Beneath a cooktop's spill pan, this part holds a 9,000 BTU/h burner head, its gas injector and its supply tube in line. From the pan's underside as datum, a carrier plate lies 4 mm below; both have 31 mm holes, with screws of 4.2 mm at 23 mm to each side and a 1 mm silicone seal squeezed to 0.8 under the pan. The head sits 6 mm above the datum on a spigot of 24.6 mm, with its mixing tube's mouth 9 mm below the datum; a smaller burner's 25.8 mm spigot must not enter. The injector is M6 × 0.75 with a 4 mm high head. An 8 mm tube with an M12 × 1 compression nut rises from a run 86 mm below, bent at 20 mm radius. The head reaches 250 °C; 6,000 a year.

One body has to line up jet and mixing tube, so I cast it in aluminium A380 and machine only the threads, the tube's seat and the air hole. Die casting gives the oval flange, collar and tapered bore in one shot.

The bore is 25.2 mm at the top. It takes the 24.6 mm spigot with 0.3 mm a side and refuses the 25.8 mm one. The collar rises 6 mm, so the head seats 5 mm above the pan's metal and spills stay out. The flange is 3.2 mm thick, which leaves the seal its 0.8 mm.

The injector's seat is 24 mm down, so its tip stands 11 mm below the mixing tube. A 10 mm cross hole at 16 mm down opens both walls there for air. The tube's port is 48 mm down, leaving 18 mm of straight tube for the nut.

CAD program (CadQuery, mm):

```python
"""Medium cup."""

from math import radians, tan

import cadquery as cq

CLEAR = 4.5
BOSS_H = 4
SEAL_GAP = 0.8
CUP_R, CUP_COLLAR, CUP_FLANGE, CUP_LOW, CUP_SCREWS, JET_Z = 15, 6, BOSS_H, -48, 46, -24
CUP_BORES = {"Large": 12, "Medium": 12.6, "Small": 13.2}  # radii; a smaller head has a larger spigot, and enters no larger burner's cup
AIR_D, AIR_Z = 10, -16  # air holes
PORT_THREAD = 7
PORT_SEAT = 9
PORT_END = 15
SOCKET_R = 4.05


def turned(points):
    """A profile of (radius, z) revolved about z."""
    return cq.Workplane("XZ").polyline(points).close().revolve(360, (0, 0), (0, 1))


def tube_port():
    """Along z from its mouth: M12x1 for the nut, a cone for the olive, and a socket for the tube."""
    return turned([(0, 0), (6, 0), (6, PORT_THREAD), (5.5, PORT_THREAD), (5.5, PORT_SEAT), (SOCKET_R, PORT_SEAT + 5.5 - SOCKET_R),
                   (SOCKET_R, PORT_END), (0, PORT_END + SOCKET_R / tan(radians(59)))])


def cup_casting(size):
    bore = CUP_BORES[size]
    body = turned([(0, CUP_LOW), (8.5, CUP_LOW), (9, -28), (CUP_R - 1, JET_Z - 3), (CUP_R, -CUP_FLANGE), (CUP_R, -SEAL_GAP), (CUP_R - 0.2, CUP_COLLAR), (bore, CUP_COLLAR),
                   (bore - 1.4, JET_Z), (0, JET_Z)])
    body = body.edges("%CIRCLE").filter(lambda e: round(e.Center().z, 3) in (-28, JET_Z)).fillet(1.5)
    flange = (
        cq.Workplane("XY", origin=(0, 0, -CUP_FLANGE))
        .slot2D(CUP_SCREWS + 16, 2 * CUP_R + 5)
        .pushPoints([(0, 0)])
        .circle(CUP_R - 1)
        .pushPoints([(-CUP_SCREWS / 2, 0), (CUP_SCREWS / 2, 0)])
        .circle(CLEAR / 2)
        .extrude(CUP_FLANGE - SEAL_GAP)
    )
    return body.union(flange)


def make_burner_cup(size):
    jet = cq.Workplane("XY", origin=(0, 0, CUP_LOW)).circle(6 / 2).extrude(JET_Z - CUP_LOW)  # M6x0.75
    air = cq.Workplane("XZ", origin=(0, 0, AIR_Z)).circle(AIR_D / 2).extrude(20, both=True)
    return cup_casting(size).cut(tube_port().translate((0, 0, CUP_LOW))).cut(jet).cut(air)


result = make_burner_cup("Medium")
```
